This part closes the shaft end of a stepper motor, carries its front bearing and bolts it to the machine. We need 20,000 a year.

Measure from the stator's end face, outward.
- Stator: 86 mm square, 14 mm corner recesses, bore Ø52. The rotor runs 0.1 mm clear in that bore and starts 2.7 mm inside it.
- Bearing: 35 × 11 mm, from 0.5 to 11.5 mm, pushed outward with up to 135 N.
- Machine plate: at 17 mm, with a Ø73 bore 2 mm deep and M6 bolts on a 70 mm square.
- Shaft: Ø14 where it leaves.
- Screws: four M4 × 100 at (38, −24) mm, repeated every 90°. Heads are Ø7, 3.4 mm high with washer, and stay below the plate.
- Coil ends at eight poles: 9.3 mm high, out to an octagon 78 mm across flats, in to 27.7 mm radius. Pins between poles reach 11.9 mm at 39.6 mm radius.

Loads: 8.5 N·m, and 102 N radial at the bearing plus magnetic pull.

The bearing must sit true to the stator bore, because the rotor has only 0.1 mm of air. So the bearing boss itself reaches 2 mm into the bore as a spigot of 51.98 mm, turned with the 35.01 mm seat. That leaves 0.7 mm to the rotor.

Die-cast A380 suits 20,000 hollow, ribbed pieces a year. A full ring from seat to spigot would be over 8 mm thick and freeze slowly, with a risk of pores at the seat. Eight ribs, 5.8 mm wide at the floor, stand round a thinner boss instead, and their tips form the spigot. Draft widens them to 27.2 mm radius at the floor, which still clears the coil ends.

The seat ends at 11.5 mm in a shoulder for the outer ring. A recess of about Ø30 clears the inner one. The screw heads sit in pockets 4.5 mm deep. A 4 mm bevel in the hollow's corner keeps metal beneath them; without it less than 0.5 mm would remain. The flange is 9.5 mm thick, with the corners behind it left open for the bolts. The pilot is Ø73 and 1.8 mm high, so it cannot bottom in the plate.

CAD program (CadQuery, mm):

```python
"""Front bell."""

from math import cos, hypot, radians, sin, sqrt, tan
import cadquery as cq

FRAME = 86
FRONT_LENGTH = 17
STACK_LENGTH = 80
CORNER_RECESS, RECESS_RADIUS, EDGE_RADIUS = 14, 6, 3
TIE_AT, TIE_HOLE = (38, 24), 4.5
MOUNT_SQUARE, MOUNT_HOLE, MOUNT_CHAMFER = 70, 6.5, 0.5
FLANGE_THICK, FLANGE_RADIUS, EDGE_BREAK = 9.5, 4, 0.8
PILOT_D = 73
PILOT_HEIGHT = 1.8
RELIEF_D, RELIEF_DEPTH = 80, 0.2
DISH_D, DISH_FLOOR_D, DISH_DEPTH = 55, 51.5, 1.3
SHAFT_OPENING = 16
POCKET_WIDTH, POCKET_DEPTH = 9, 4.5
DRAFT_OUT, DRAFT_IN, DRAFT_PIN = 1.2, 2.7, 2
END_WALL = 2.5
CAST_FILLET = 1
LEAD_IN = 0.3
ROOM_APOTHEM, ROOM_RADIUS, ROOM_BEVEL = 39.8, 5, 4
BOSS_D, RIB_WIDTH, RIB_REACH = 42.6, 5.8, 27.2
SPIGOT_D = 51.98
SPIGOT_RELIEF = 0.5
FRONT_SPIGOT = 2
SEAT_D = 35.01
SEAT_RELIEF_D = 30
SPARE_DEPTH = 12
POLES = 8
BEARING_WIDTH = 11
BEARING_SPAN = 81
STACK_FRONT = -FRONT_LENGTH
FRONT_BEARING = STACK_FRONT + (BEARING_SPAN - STACK_LENGTH) / 2
FRONT_FLOOR = FRONT_LENGTH - END_WALL
FRONT_SEAT_FLOOR = FRONT_BEARING + BEARING_WIDTH - STACK_FRONT


def turned(point, degrees):
    """A point of the cross-section, turned about the shaft."""
    c, s = cos(radians(degrees)), sin(radians(degrees))
    return (point[0] * c - point[1] * s, point[0] * s + point[1] * c)


def slope(degrees):
    return tan(radians(degrees))


POLE_ANGLES = [k * 360 / POLES for k in range(POLES)]
HALF_POLE = 180 / POLES
TIE_POINTS = [turned(TIE_AT, 90 * k) for k in range(4)]
MIRRORED_TIE_POINTS = [(x, -y) for x, y in TIE_POINTS]
FRONT_TIES, REAR_TIES = MIRRORED_TIE_POINTS, TIE_POINTS  # each bell is drawn with z outward from the stack
MOUNT_POINTS = [turned((MOUNT_SQUARE / 2, MOUNT_SQUARE / 2), 90 * k) for k in range(4)]


def frame_corners():
    """Corners (x, y, radius) of the square frame with its four recesses."""
    side, step = FRAME / 2, FRAME / 2 - CORNER_RECESS
    quarter = [(side, step, EDGE_RADIUS), (step, step, RECESS_RADIUS), (step, side, EDGE_RADIUS)]
    return [(*turned((x, y), 90 * k), radius) for k in range(4) for x, y, radius in quarter]


def outline(corners):
    """A wire through corners (x, y, radius)."""
    wire = cq.Wire.makePolygon([cq.Vector(x, y, 0) for x, y, _ in corners], close=True)
    for size in sorted({radius for _, _, radius in corners}):
        spots = [cq.Vector(x, y, 0) for x, y, radius in corners if radius == size]
        wire = wire.fillet2D(
            size, [v for v in wire.Vertices() if any((v.Center() - spot).Length < 1e-4 for spot in spots)]
        )
    return wire


def octagon(apothem, radius):
    return outline([(*turned((apothem / cos(radians(HALF_POLE)), 0), angle + HALF_POLE), radius) for angle in POLE_ANGLES])


def drafted(wire, top, depth, draft):
    """A solid that hangs from an outline at height top and narrows downward."""
    tip = wire.offset2D(-depth * slope(draft), "intersection")[0]
    sections = [wire.moved(cq.Location((0, 0, top))), tip.moved(cq.Location((0, 0, top - depth)))]
    return cq.Workplane(obj=cq.Solid.makeLoft(sections))


def coil_room(floor, bevel):
    """The hollow of a bell, which takes the coil ends. In the front bell a bevel leaves metal under the screw pockets."""
    return (
        cq.Workplane("XY")
        .add(octagon(ROOM_APOTHEM, ROOM_RADIUS))
        .toPending()
        .extrude(floor, taper=DRAFT_IN)
        .faces(">Z")
        .edges()
        .chamfer(bevel)
    )


def bearing_boss(floor, spigot_height):
    """A boss with one rib under each pole, standing on a bell's floor; the ribs' tips become the spigot."""
    hub, half = BOSS_D / 2, RIB_WIDTH / 2
    root, tip = sqrt(hub**2 - half**2), sqrt(RIB_REACH**2 - half**2)
    foot = cq.Workplane("XY").moveTo(root, -half)
    for angle in POLE_ANGLES:
        foot = (
            foot.lineTo(*turned((tip, -half), angle))
            .threePointArc(turned((RIB_REACH, 0), angle), turned((tip, half), angle))
            .lineTo(*turned((root, half), angle))
            .threePointArc(turned((hub, 0), angle + HALF_POLE), turned((root, -half), angle + 2 * HALF_POLE))
        )
    wire = foot.close().val()
    wire = wire.fillet2D(1.2 * CAST_FILLET, wire.Vertices())
    return drafted(wire, floor, floor + spigot_height, DRAFT_IN)


def tapered_pin(diameter, length, draft=DRAFT_PIN):
    """A core pin standing on z = 0."""
    return cq.Workplane(obj=cq.Solid.makeCone(diameter / 2, diameter / 2 - length * slope(draft), length))


def hollowed(block, floor, spigot_height, spare_points, bevel):
    """A bell's block with its coil room, its ribbed boss and a cored pocket at each spare screw place."""
    bell = (
        block.cut(coil_room(floor, bevel))
        .union(bearing_boss(floor, spigot_height))
        .edges()
        .filter(
            lambda e: abs(e.Center().z - floor) < 0.01
            and hypot(e.Center().x, e.Center().y) < RIB_REACH + 0.01
        )
        .fillet(0.8 * CAST_FILLET)
    )
    for x, y in spare_points:
        bell = bell.cut(tapered_pin(TIE_HOLE, SPARE_DEPTH).translate((x, y, 0)))
    return bell


def front_block():
    """Flange and neck, drafted from the mounting face."""
    square = outline([(*turned((FRAME / 2, FRAME / 2), 90 * k), FLANGE_RADIUS) for k in range(4)])
    flange = drafted(square, FRONT_LENGTH, FLANGE_THICK, DRAFT_OUT).faces("<Z").edges().fillet(EDGE_BREAK)
    return flange.union(drafted(outline(frame_corners()), FRONT_LENGTH, FRONT_LENGTH, DRAFT_OUT))


def screw_pockets():
    """Four pockets for the screw heads, open to the flange's edge."""
    x, y = FRONT_TIES[0]
    slot = cq.Workplane("XY").center(x + POCKET_WIDTH / 2, y).slot2D(2 * POCKET_WIDTH, POCKET_WIDTH).val()
    pocket = (
        drafted(slot, FRONT_LENGTH, POCKET_DEPTH, DRAFT_IN + 1)
        .faces("<Z")
        .edges()
        .fillet(0.5 * CAST_FILLET)
    )
    pockets = pocket
    for k in range(1, 4):
        pockets = pockets.union(pocket.rotate((0, 0, 0), (0, 0, 1), -90 * k))
    return pockets


def pilot_dish():
    """The shallow recess inside the pilot ring."""
    top = FRONT_LENGTH + PILOT_HEIGHT
    return (
        cq.Workplane(obj=cq.Solid.makeCone(DISH_FLOOR_D / 2, DISH_D / 2, DISH_DEPTH))
        .translate((0, 0, top - DISH_DEPTH))
        .faces("<Z")
        .edges()
        .fillet(2 * CAST_FILLET)
    )


def seat_and_spigot(seat_floor, spigot_height):
    """What the lathe takes from a boss: the bearing seat and the spigot, each with a lead-in."""
    tip, seat, spigot, outside = -spigot_height, SEAT_D / 2, SPIGOT_D / 2, RIB_REACH + 1
    return (
        cq.Workplane("XZ")
        .polyline([(0, tip), (seat + 2 * LEAD_IN, tip), (seat, tip + 2 * LEAD_IN), (seat, seat_floor), (0, seat_floor)])
        .close()
        .polyline([(spigot - LEAD_IN, tip), (outside, tip), (outside, SPIGOT_RELIEF), (spigot, SPIGOT_RELIEF), (spigot, tip + LEAD_IN)])
        .close()
        .revolve(360, (0, 0), (0, 1))
    )


def front_relief():
    """Under the front bearing: it clears the inner ring and the shield."""
    return (
        tapered_pin(SEAT_RELIEF_D, FRONT_FLOOR - FRONT_SEAT_FLOOR + 1, 2 * DRAFT_IN)
        .translate((0, 0, FRONT_SEAT_FLOOR - 1))
        .faces(">Z")
        .edges()
        .fillet(CAST_FILLET)
    )


face = FRONT_LENGTH
pilot = (
    cq.Workplane("XY", origin=(0, 0, face))
    .circle(PILOT_D / 2)
    .extrude(PILOT_HEIGHT)
    .faces(">Z")
    .edges()
    .chamfer(LEAD_IN)
)
# relief at the pilot's root
pilot_relief = (
    cq.Workplane("XZ")
    .polyline([(PILOT_D / 2, face - RELIEF_DEPTH), (RELIEF_D / 2, face), (PILOT_D / 2, face)])
    .close()
    .revolve(360, (0, 0), (0, 1))
)

bell = (
    hollowed(front_block(), FRONT_FLOOR, FRONT_SPIGOT, REAR_TIES, ROOM_BEVEL)
    .union(pilot)
    .cut(pilot_relief)
    .cut(pilot_dish())
    .cut(screw_pockets())
    .cut(seat_and_spigot(FRONT_SEAT_FLOOR, FRONT_SPIGOT))
    .cut(front_relief())
    .cut(cq.Workplane("XY").circle(SHAFT_OPENING / 2).extrude(2 * face))
    .copyWorkplane(cq.Workplane("XY", origin=(0, 0, face)))
    .pushPoints(MOUNT_POINTS)
    .cskHole(MOUNT_HOLE, MOUNT_HOLE + 2 * MOUNT_CHAMFER, 90)
    .pushPoints(FRONT_TIES)
    .hole(TIE_HOLE)
)

result = bell
```
